On the left shoulder of a worn arm lifter, this link joins the gearbox's output to the arm frame behind it.

Datum: the lift axis, at the output flange's front face. The flange is Ø30, with a Ø8 pilot 4 mm long and four M4 on Ø20. The frame's plate stands upright, its inner face 42 mm outboard; its four M4 centre 98 mm behind the datum, at ±10 fore and aft and ±9 in height. The gear case, 34 mm in radius, begins 5.5 mm behind the datum. A fixed plate lies 8 mm in front.

Two sprung Ø8 pins in the case, 25 mm from the axis and 115° either side of outboard, must stop the lift at 45° up and 23° down with up to 50 N m. With 2.5 mm keys pushing them back 3 mm from the front, it may fold to 40° down. No finger may reach the stops. Yearly need: 2.

The link is an L: a hub on the flange and a leg running back outside the case. The stop's 50 N m twists that leg. At 48 × 6 mm it sees 50,000 / (0.307 × 48 × 6²) = 94 MPa, and 5052-H32 yields in shear at about 111. Six millimetres also leaves 2 mm to the fixed plate and 2 mm between leg and case. This alloy folds cold, here with a 9 mm inside radius.

The hub is a disc of 35 mm radius, with the pins' tracks milled into its rear face as closed slots, so there is no open edge to trap a finger. They are 8.2 mm wide and 5 mm deep from the top stop to 23° down, then 2 mm deep to 40°. The 3 mm step is the lower stop. Two Ø3 holes let keys reach the pins there.

The flange screws are countersunk in the front face, to clear the plate. The pilot hole is reamed.

The model, in OpenSCAD:

```openscad
// Left rear link.
//
// The origin is on the lift axis, 11 mm in front of the output flange's front face; x runs outboard, z rearward, and -y is up.

$fn = 96;
FINE = 240; // facets of the large circles
eps = 0.01;

LEFT = -1;
LIFT_TOP = 45;
LIFT_BOTTOM = -23;
LIFT_PARK = -40;
LINK_T = 6; // the rear link: 94 MPa of torsion when the wearer bears on the stop with 50 N m, and it yields at 111
LINK_R = 9;
CORNER_R = 3;
LATCH_R = 25;
LATCH_ANGLES = [115, 245];
LATCH_D = 8;
TRACK_W = 8.2; // a pin can't go back far enough to leave the shallow end
TRACK_DEPTH = 5;
PARK_DEPTH = 2;
KEY_HOLE_D = 3;
RUNNING = 0.04;
PILOT_D = 8;
FLANGE_SCREW_R = 10;
LEAD_IN = 0.3;
LINK_Z = 5;
LINK_U = 36;
LINK_W = 48;
HUB_R = 35;
END_PLATE_U = LINK_U + LINK_T;
ARC_Y = 96;
ARC_R = 224;
ARC_W = 38;
END_Y = ARC_R - ARC_W / 2;
LINK_SCREWS = [for (x = [10, -10], y = [9, -9]) [x, y]];
CLEAR_M4 = 4.5;
SUNK_D_M4 = 9; // countersinks for ISO 10642

function polar(radius, angle) = [radius * cos(angle), radius * sin(angle)];

FLANGE_SCREWS = [for (angle = [45:90:315]) polar(FLANGE_SCREW_R, angle)];
FLANGE_Z = LINK_Z + LINK_T;
REAR_MIDDLE = END_Y - ARC_Y;
LINK_FOLD = END_PLATE_U - LINK_T - LINK_R; // where the link's bend begins
FOLD_Z = LINK_Z + LINK_T + LINK_R;

top = LEFT; // the side (+y or -y) that is up

// A round bore with its lead-in, down from z = 0.
module seat(d, depth) {
    rotate_extrude()
        polygon([
            [0, eps], [d / 2 + LEAD_IN, eps], [d / 2 + LEAD_IN, 0],
            [d / 2, -LEAD_IN], [d / 2, -depth], [0, -depth]
        ]);
}

// A through hole with a 90 degree countersink, up from z = 0.
module countersunk_hole(d, sunk_d, depth) {
    translate([0, 0, -eps]) {
        cylinder(d = d, h = depth + 2 * eps);
        cylinder(r1 = sunk_d / 2 + eps, r2 = 0, h = sunk_d / 2 + eps);
    }
}

// A quarter ring: the section of a square bend, with a sliver of each leg.
module bend_section(radius, thickness) {
    outer = radius + thickness;
    intersection() {
        difference() {
            circle(outer);
            circle(radius);
        }
        translate([0, -2 * outer]) square(2 * outer);
    }
    translate([-eps, -outer]) square([2 * eps, thickness]);
    translate([radius, -eps]) square([thickness, 2 * eps]);
}

// The bend and the long leg of the link.
module link_leg(hole_d) {
    leg_top = REAR_MIDDLE + ARC_W / 2;
    rotate([90, 0, 0])
        linear_extrude(LINK_W, center = true)
            translate([LINK_FOLD, FOLD_Z]) bend_section(LINK_R, LINK_T);
    translate([END_PLATE_U - LINK_T, 0, 0])
        rotate([90, 0, 90])
            linear_extrude(LINK_T)
                difference() {
                    hull() {
                        translate([-LINK_W / 2, FOLD_Z]) square([LINK_W, 1]);
                        for (side = [-1, 1])
                            translate([side * (LINK_W / 2 - CORNER_R), leg_top - CORNER_R])
                                circle(CORNER_R);
                    }
                    for (p = LINK_SCREWS)
                        translate([p[1], REAR_MIDDLE + p[0]]) circle(d = hole_d);
                }
}

// A whole disc, with no edge that closes on anything.
module rear_hub() {
    difference() {
        circle(HUB_R, $fn = FINE);
        translate([LINK_FOLD, -HUB_R - eps]) square([HUB_R, 2 * (HUB_R + eps)]);
    }
    translate([0, -LINK_W / 2]) square([LINK_FOLD, LINK_W]);
}

// A round-ended slot of width w along an arc about the origin.
module slot_arc(radius, from, to, w) {
    intersection() {
        difference() {
            circle(radius + w / 2, $fn = FINE);
            circle(radius - w / 2, $fn = FINE);
        }
        polygon([[0, 0], polar(2 * radius, from), polar(2 * radius, to)]);
    }
    for (angle = [from, to])
        rotate(angle) translate([radius, 0]) circle(d = w);
}

// What the latch pins sweep in the hub from the lift's top down to bottom.
module tracks(bottom) {
    play = (TRACK_W - LATCH_D + RUNNING) / 2 / LATCH_R * 180 / PI;
    for (angle = LATCH_ANGLES)
        slot_arc(LATCH_R, top * (angle - LIFT_TOP + play), top * (angle - bottom - play), TRACK_W);
}

key_holes = [for (angle = LATCH_ANGLES) polar(LATCH_R, top * (angle - LIFT_BOTTOM))];

union() {
    difference() {
        translate([0, 0, LINK_Z]) linear_extrude(LINK_T) rear_hub();
        translate([0, 0, FLANGE_Z]) seat(PILOT_D, LINK_T + eps);
        for (p = FLANGE_SCREWS)
            translate([p[0], p[1], LINK_Z]) countersunk_hole(CLEAR_M4, SUNK_D_M4, LINK_T);
        for (track = [[LIFT_PARK, PARK_DEPTH], [LIFT_BOTTOM, TRACK_DEPTH]])
            translate([0, 0, FLANGE_Z - track[1]])
                linear_extrude(track[1] + eps) tracks(track[0]);
        for (p = key_holes)
            translate([p[0], p[1], LINK_Z - eps]) cylinder(d = KEY_HOLE_D, h = LINK_T + 2 * eps);
    }
    link_leg(CLEAR_M4);
}
```
